- Closes one slot of a small 400 V stator, keeps the wires in, and insulates them from the iron at the slot's mouth.
- Datum: the stator's axis. The slot's inner end is at radius 26.8 mm, where it is 3.6 mm wide; each side flares 7.5°. A mouth 2 mm wide opens from there to the bore.
- A film liner 0.25 mm thick covers the slot's sides and floor but not its inner end. It stands 3 mm out of the 44 mm stack at both ends.
- At least 3 mm of surface path is needed from wire to iron.
- It is drawn in lengthways together with the coils, then varnished.
- Surroundings: hot mineral oil; the winding is switched off at 130 °C.
- Quantity: 480,000 a year.

A flat strip would close the mouth, but current could creep past its edges from wire to iron. This wedge is a channel: its back bridges the 2 mm mouth and its legs reach 3 mm up the slot inside the liner, which gives the surface path asked for. For the same reason it is 50 mm long, 3 mm beyond the stack at each end, level with the liner.

The section is constant, so it is cut from lengths of PET film already formed to a channel. That suits nearly half a million pieces, with no tool for each one. The film is 0.35 mm thick, stiffer than the liner because it spans the mouth and is pushed in endways. Outside it is about 3.1 mm wide at the back and flares with the slot. Corners of 0.7 mm radius follow the film's fold.

The model, in build123d:

```python
"""Slot wedge. A channel of film that shuts the slot's mouth; its legs lap the liner's."""

from math import cos, pi, tan
from build123d import *

STACK_L = 44
SLOTS = 24
TOOTH_W = 3.4
SLOT_IN = 26.8
SLOT_OUT = 38.7
SLOT_R = 1.25
LINER_T = 0.25
WEDGE_T = 0.35
WEDGE_R = 0.7
CUFF, WEDGE_LAP = 3, 3  # creepage from wire to iron, at the stack's ends and along the slots


def slot_outline(inset=0, top=0):
    """A stator slot between parallel teeth, on +x; the inset comes off its sides and floor."""
    half = pi / SLOTS
    side = [(x, x * tan(half) - (TOOTH_W / 2 + inset) / cos(half)) for x in (SLOT_IN + top, SLOT_OUT - inset)]
    with BuildSketch() as slot:
        Polygon(*[(x, -y) for x, y in side], *reversed(side), align=None)
        fillet(slot.vertices().group_by(Axis.X)[-1], SLOT_R - inset)
    return slot.sketch


def wedge_outline(inset=0):
    """The top of a lined slot, as far as the wedge's legs reach."""
    with BuildSketch() as top:
        add(slot_outline(LINER_T + inset, inset))
        fillet(top.vertices().group_by(Axis.X)[0], WEDGE_R - inset)
        split(bisect_by=Plane.YZ.offset(SLOT_IN + WEDGE_LAP), keep=Keep.BOTTOM)
    return top.sketch


with BuildPart() as wedge:
    with BuildSketch():
        add(wedge_outline())
        add(wedge_outline(WEDGE_T), mode=Mode.SUBTRACT)
    extrude(amount=STACK_L + 2 * CUFF)

result = wedge.part
```
